Two of these clamp a threaded sensor body in a machine bracket, so 400,000 are needed a year. Each runs on an M18 x 1 brass thread, is turned by a 24 mm spanner to 70 N m, which makes a pull of 19.4 kN, and bears either on a bracket with an 18.5 mm hole or on a washer whose teeth lie between 18.4 and 25.4 mm diameter. The 34 mm thread must also hold the other nut, a 2.6 mm washer, a 5 mm bracket and 15 mm of adjustment, so a nut may be at most 5.7 mm thick, and it has to stand oil and wash-down.

Hexagon bar of C360 brass, 24 mm across flats, arrives with the spanner faces finished. The lathe only has to drill, bore, thread, chamfer and part it, and nickel plating follows.

Four millimetres of thickness give four turns of thread. The nut's own thread then shears over about 198 mm², so 19.4 kN makes 98 MPa, against roughly 200 MPa for this brass. The thread on the body has less area, about 159 mm², and sees 122 MPa. A thicker nut would only use up adjustment.

One side has a 30° chamfer that starts at 24 mm diameter and takes about 1.1 mm off the corners, so no sharp points face the fitter. The other side stays a full hexagon, to bear on the bracket or the washer with all its area.

CAD program (CadQuery, mm):

```python
"""Nut."""

from math import cos, radians, tan
import cadquery as cq

THREAD_D = 18
NUT_AF = 24
NUT_T = 4
NUT_CHAMFER = 30
NUT_CORNER_R = NUT_AF / 2 / cos(radians(30))


def turned(*outline):
    """Revolves an outline of (x, diameter) corners about the axis."""
    return (
        cq.Workplane("XY")
        .polyline([(x, d / 2) for x, d in outline])
        .close()
        .revolve(360, (0, 0, 0), (1, 0, 0))
    )


cone_d = NUT_AF + 2 * NUT_T / tan(radians(NUT_CHAMFER))
nut = (
    cq.Workplane("YZ")
    .polygon(6, 2 * NUT_CORNER_R)
    .circle(THREAD_D / 2)
    .extrude(NUT_T)
    .cut(turned((0, NUT_AF), (0, cone_d), (NUT_T, cone_d)))
)

result = nut
```
